- Needed: 4,800 a year, two in each food warmer.
- Job: stiffen the foot of the stand's end wall against twist.
- The wall is 2 mm stainless sheet, 84 mm high and 372 mm long inside, with inside corner radii of 6 mm. Datum: its inner face and lower edge.
- A handle on the wall's outside lifts with 180 N, 35 mm out. A pan bracket on the inside pulls down with 125 N, 56 mm in. Both twist the wall the same way.
- The bracket is welded to the stiffener's inner face, 14 mm from the wall, and stands over its top, 22 mm above the wall's lower edge.
- Steam and washing water reach it. It is coated together with the stand.

The two loads add up to 180 x 35 + 125 x 56 = 13.3 N m of twist. A flat wall resists that poorly, so I want a closed section. A channel of 2 mm stainless 304, open towards the wall and welded to it, makes the wall its fourth side.

The box measures 14 x 20 mm between mid-thicknesses, which gives a torsion constant of 4 x 280² x 2 / 68 = 9,200 mm⁴. The plain 84 x 2 mm wall has 84 x 2³ / 3 = 224 mm⁴.

The channel is laser-cut and takes two bends of 4 mm outside radius. Its length of 371.5 mm leaves 0.5 mm to slip it in between the side walls. The flanges' outer corners are rounded to 6 mm to fit the wall's inside corners.

Washing water creeps in through the gaps at the box's ends. Without a drain it would stay there, on steel that the coating doesn't reach. So the lower flange has two half-round notches of 5 mm radius in its edge at the wall, each centred 20 mm from an end. The weld stops on either side of them. A 6 mm hole in the flange's 10 mm flat would leave only 2 mm to the weld and 2 mm to the bend.

The part in FreeCAD (millimetres):

```python
"""End beam. A channel that closes the end wall's foot to a box, against the twist from side handle and pan bracket.

The wall's inner face lies at x = 14 and its lower edge at z = 0; x = 0 is the channel's own inner face, where the bracket is welded.
"""

import FreeCAD as App
import Part
from FreeCAD import Vector

FRAME_W = 376
FRAME_T = 2
CORNER_R, FOLD_R = 8, 4  # outside radii
BEAM_W, BEAM_H, BEAM_L = 14, 22, FRAME_W - 2 * FRAME_T - 0.5
DRAIN_R, DRAIN_AT = 5, 20  # notches in the lower flange, at the wall; distance from each end


def edges_at(shape, x, direction):
    """Straight edges along direction that lie at x."""
    return [
        e
        for e in shape.Edges
        if abs(e.CenterOfMass.x - x) < 1e-4
        and abs(e.tangentAt(e.FirstParameter).dot(direction)) > 0.999
    ]


inside = Part.makeBox(
    BEAM_W - FRAME_T, BEAM_L, BEAM_H - 2 * FRAME_T, Vector(FRAME_T, -BEAM_L / 2, FRAME_T)
)
inside = inside.makeFillet(FOLD_R - FRAME_T, edges_at(inside, FRAME_T, Vector(0, 1, 0)))

beam = Part.makeBox(BEAM_W, BEAM_L, BEAM_H, Vector(0, -BEAM_L / 2, 0))
beam = beam.makeFillet(FOLD_R, edges_at(beam, 0, Vector(0, 1, 0)))
beam = beam.makeFillet(CORNER_R - FRAME_T, edges_at(beam, BEAM_W, Vector(0, 0, 1)))
beam = beam.cut(inside)

drains = [
    Part.makeCylinder(DRAIN_R, FRAME_T, Vector(BEAM_W, s * (BEAM_L / 2 - DRAIN_AT), 0))
    for s in (1, -1)
]

result = beam.cut(drains)
Part.show(result)
```
